Design the rotating table of an eight-station indexer. Heights are from the top face of its main bearing's inner ring, bore 150, on which the table should press. The shaft below is Ø150, coned to Ø143 over its last 10, and ends at +13, with a Ø96 pilot 8 high, six M12 threads on Ø122 and, on the same circle, two Ø10 dowels that stand 54 out: one midway between two threads, the other 175° on, counter-clockwise from above. A lip seal for Ø190 sits in a fixed cover from +8 to +20, and the cover's top is at +21. The customer's dial seats at +51, with a Ø170 bore and six M12 on Ø220. A fixed Ø75 column passes through, sealed to the table by a 75 × 95 × 10 lip seal under a cap that enters the seal's bore by 3 and is held by three M6 on Ø152. The table carries 28 kN straight down and 527 N m, twice that at a start, under chips and coolant; 150 are needed a year.

The thrust should not pass through screws, so a skirt stands directly on the bearing's inner ring. The same skirt is the Ø190 seal's land, induction hardened and ground, with a cone at its foot that opens the lips on assembly.

The disc is Ø275 × 28. With 28 kN spread round its very edge, 42 mm out from the skirt, bending is only about 15 MPa, so plain C45 serves. It is turned from a sawn disc. Seat, register, joint face and the skirt's foot are then ground, because the dial's truth depends on them, and the land for its seal.

The dial's six threads are blind, because in a through hole a screw that reaches in more than 30 would strike the fixed cover, which lies 2 below the disc. They have 16 of thread, with the tap drill to 21, which leaves over 3 of steel under its point. The dial's screws may thus reach in 16 at most.

A Ø170 hub rises 20 to centre the dial. The six joint screws and the two dowels go down through it and end below its top, where the cap covers them. The dowel holes are finished with table and shaft bolted together, so the two stay a pair. The Ø95 bore for the column's seal opens at the top, so it can be renewed from above.

CAD program (build123d, mm):

```python
"""Output table, with z = 0 on the top of the bearing's inner ring; the constants in _Z count from the machine's base."""

import functools
from build123d import *

LEAD, EDGE = 1, 0.5  # lead-in chamfer, broken edge
UNDERCUT = (1.2, 0.4, 4)  # DIN 509 E at ground shoulders: radius, depth, width
PITCH = {4: 0.7, 5: 0.8, 6: 1, 8: 1.25, 10: 1.5, 12: 1.75, 14: 2}
CLEAR = {4: 4.5, 5: 5.5, 6: 6.6, 8: 9, 10: 11, 12: 13.5}
COUNTERBORE = {6: (11, 7), 8: (14.5, 8.5), 12: (20, 13)}
TAPPED = {"ring": (14, 21), "lifting": (14, 28), "pad": (14, 21), "side": (12, 21), "bearing cover": (10, 20), "post flange": (8, 17), "plate": (6, 10), "eccentric": (8, 13.5),
          "table": (12, 23), "cap": (6, 10), "post": (5, 10), "sensor": (5, 10), "lock": (5, 10), "grease": (6, 8), "shaft": (6, 16), "puller": (10, 15), "dial": (12, 16)}  # blind threads: size, and depth
UPPER_BEARING = (150, 210, 38, 38, 30)  # 32930 in class P5: bore, outside, width, cone width, cup width
UPPER_CUP_Z = 191
TABLE_SEAL = (190, 220, 12)
POST_SEAL = (75, 95, 10)  # packed with grease between its lips
TABLE_D = 275
TABLE_UNDER_Z = 252
TABLE_TOP_Z = 280
TABLE_PCD = 220
HUB_D, HUB_TOP_Z = 170, 300
CAP_PCD = 152
CAP_PILOT = 3
OUTPUT_BORE = 80
TABLE_Z = UPPER_CUP_Z + UPPER_BEARING[2]
PILOT_D, PILOT_L, JOINT_PCD, JOINT_TURN = 96, 8, 122, 30
SKIRT_LEAD = (3.5, 8)  # the cone at the skirt's foot, a side and along, that opens the table seal's lips
SKIRT_UNDERCUT = (0.6, 0.3, 2.5)  # short, so that the dust lip stays on the land
JOINT_Z, JOINT_RECESS_D = 242, 152  # the table seats on the shaft's top, and its skirt backs the bearing's cone
DOWEL_D = 10
DOWEL_GRIP = 24
DOWELS_AT, DOWEL_ACCESS = (0, 175), 14.5  # uneven, so that the pair goes together one way only; the way down for the wheel and the puller
POST_SEAL_Z = HUB_TOP_Z - CAP_PILOT - 0.5  # the seal's top


def circle_of(pcd, count, start=0):
    return [Rot(0, 0, start + 360 * k / count) * Pos(pcd / 2, 0, 0) for k in range(count)]


def drilled(d, depth):
    """The tap drill goes three pitches past a blind thread, and from M14 two."""
    return depth + (3 if d < 14 else 2) * PITCH[d]


@functools.cache
def tapped(d, depth):
    """A blind tapped hole down from z = 0: countersink, thread, and the tap drill with its point."""
    core, floor = (d - PITCH[d]) / 2, drilled(d, depth)
    with BuildPart() as hole:
        with BuildSketch(Plane.XZ):
            Polygon((0, 0), (sunk(d), 0), (d / 2, d / 2 - sunk(d)), (d / 2, -depth), (core, -depth), (core, -floor), (0, -floor - 0.6 * core), align=None)
        revolve(axis=Axis.Z)
    return hole.part


def tap(places, name):
    return [place * tapped(*TAPPED[name]) for place in places]


def sunk(d):
    """The radius of the countersink at the mouth of a thread."""
    return d / 2 + PITCH[d] / 4


def undercut(radius, z, way, sizes=UNDERCUT):
    """A ground seat's run-out, from its shoulder at z along the seat."""
    _, deep, wide = sizes
    return [(radius - deep, z), (radius - deep, z + way * (wide - 1.5)), (radius, z + way * wide)]


def rims(part, *circles):
    """The round edges of a turned piece, each named by its diameter and height."""
    return [e for e in part.edges().filter_by(GeomType.CIRCLE) if any(abs(2 * e.radius - d) < 0.2 and abs(e.arc_center.Z - z) < 0.01 for d, z in circles)]


def joint_screws():
    """Between table and output shaft, as they lie on the table."""
    return circle_of(JOINT_PCD, 6, JOINT_TURN)


def joint_dowels():
    return [Rot(0, 0, angle) * Pos(JOINT_PCD / 2, 0, 0) for angle in DOWELS_AT]


def dial_holes():
    return circle_of(TABLE_PCD, 6)


def cap_screws():
    return circle_of(CAP_PCD, 3)


joint, under, top, hub = (z - TABLE_Z for z in (JOINT_Z, TABLE_UNDER_Z, TABLE_TOP_Z, HUB_TOP_Z))
land_r, seal_r, seal_z = TABLE_SEAL[0] / 2, POST_SEAL[1] / 2, POST_SEAL_Z - POST_SEAL[2] - TABLE_Z
with BuildPart() as table:
    with BuildSketch(Plane.XZ) as section:
        Polygon((PILOT_D / 2, joint), (JOINT_RECESS_D / 2, joint), (JOINT_RECESS_D / 2, 0),
                (land_r - SKIRT_LEAD[0], 0), (land_r, SKIRT_LEAD[1]), *undercut(land_r, under, -1, SKIRT_UNDERCUT)[::-1],
                (TABLE_D / 2, under), (TABLE_D / 2, top), *undercut(HUB_D / 2, top, 1), (HUB_D / 2, hub), (seal_r, hub), (seal_r, seal_z),
                (OUTPUT_BORE / 2, seal_z), (OUTPUT_BORE / 2, joint + PILOT_L + 1), (PILOT_D / 2, joint + PILOT_L + 1), align=None)
        fillet([section.vertices().sort_by_distance(corner)[0] for corner in ((HUB_D / 2 - 1, top), (JOINT_RECESS_D / 2, joint))], UNDERCUT[0])
        fillet(section.vertices().sort_by_distance((land_r - 1, under))[0], SKIRT_UNDERCUT[0])
        fillet(section.vertices().sort_by_distance((land_r, SKIRT_LEAD[1]))[0], 3)
    revolve(axis=Axis.Z)
    chamfer(rims(table, (PILOT_D, joint), (TABLE_D, under), (TABLE_D, top), (2 * seal_r, hub)), LEAD)
    chamfer(rims(table, (HUB_D, hub), (JOINT_RECESS_D, 0)), EDGE)
    add(tap([Pos(0, 0, top) * p for p in dial_holes()], "dial"), mode=Mode.SUBTRACT)  # for the dial plate; blind, as the fixed cover lies close below
    with Locations(*[Pos(0, 0, hub) * p for p in joint_screws()]):
        CounterBoreHole(CLEAR[12] / 2, COUNTERBORE[12][0] / 2, COUNTERBORE[12][1])
    with Locations(*[Pos(0, 0, hub) * p for p in joint_dowels()]):
        CounterBoreHole(DOWEL_D / 2, DOWEL_ACCESS / 2, hub - joint - DOWEL_GRIP)
    add(tap([Pos(0, 0, hub) * p for p in cap_screws()], "cap"), mode=Mode.SUBTRACT)

result = table.part
```
